This plate closes the top of a welded steel column and carries a robot arm. There is one per robot, 300 a year.

Datum is the column's axis and the finished upper face. From below come a 325 mm tube with an 8 mm wall and eight upright gussets, which reach out to a radius of 247 mm at 22.5° and every 45° from there. On top stands the arm's cast foot. It has 18 mm holes on a 280 mm square, and is located by a round and a diamond dowel of 12 mm, 160 mm either side of the axis. The foot is hollow inside a 300 mm circle.

In work the arm tips the plate with up to 2,500 N m and twists it with 1,700 N m. It must be possible to lift an arm off and put another back in the same place. Welding will distort the plate, so say how the face is made true.

The face has to be cut after welding, so the plate starts 3 mm thicker than it ends. It is laser-cut from 25 mm S235, welded, stress relieved, and then faced to 22 mm and reamed in one set-up.

For that it needs a clamp that doesn't stand on the face. A 120 mm bore in the middle takes it. The 136 mm square land left round the bore stays 3 mm proud, harmlessly inside the arm's hollow foot.

The outline is 500 x 530 mm, which covers the gussets with at least 20 mm to spare for their welds. The M16 threads lie 198 mm from the axis, outside the tube and between gussets. The arm turns, so it also tips the plate across a corner. That is the worst case: the bolt there bears 2,500/(2 · 0.198) = 6.3 kN, and 22 mm of plate gives an M16 thread eleven turns. The dowel holes are 14 mm deep and blind.

The model, in CadQuery:

```python
"""Pedestal top. Its underside lies on z = 0, and its finished upper face on z = 22."""

import math
import cadquery as cq

DRILL_POINT = 140
STOCK = 3  # machining stock, faced off after welding

BASE_R = 172
BASE_BOLTS = (280, 280)
BASE_DOWELS = [(0, -BASE_R + 12), (0, BASE_R - 12)]

PEDESTAL_T = 22
PEDESTAL_BORE, PEDESTAL_LAND = 120, 8
island = PEDESTAL_BORE + 2 * PEDESTAL_LAND  # a square in the middle that is left standing

piece = (
    cq.Workplane("XY")
    .box(500, 530, PEDESTAL_T, centered=(True, True, False))
    .edges("|Z")
    .fillet(6)
    .faces(">Z")
    .workplane(origin=(0, 0, PEDESTAL_T))
    .rect(island, island)
    .extrude(STOCK)
    .faces(">Z")
    .workplane(origin=(0, 0, PEDESTAL_T + STOCK))
    .hole(PEDESTAL_BORE)
)

# base bolts, M16 tapped through
piece = (
    piece.copyWorkplane(cq.Workplane("XY", origin=(0, 0, PEDESTAL_T)))
    .rarray(*BASE_BOLTS, 2, 2)
    .hole(16)
)

# dowels
r, depth = 12 / 2, 14
point = r / math.tan(math.radians(DRILL_POINT / 2))
dowel = (
    cq.Workplane("XZ")
    .polyline([(0, -depth - point), (r, -depth), (r, 0), (0, 0)])
    .close()
    .revolve(360, (0, 0, 0), (0, 1, 0))
)
for x, y in BASE_DOWELS:
    piece = piece.cut(dowel.translate((x, y, PEDESTAL_T)))

result = piece
```
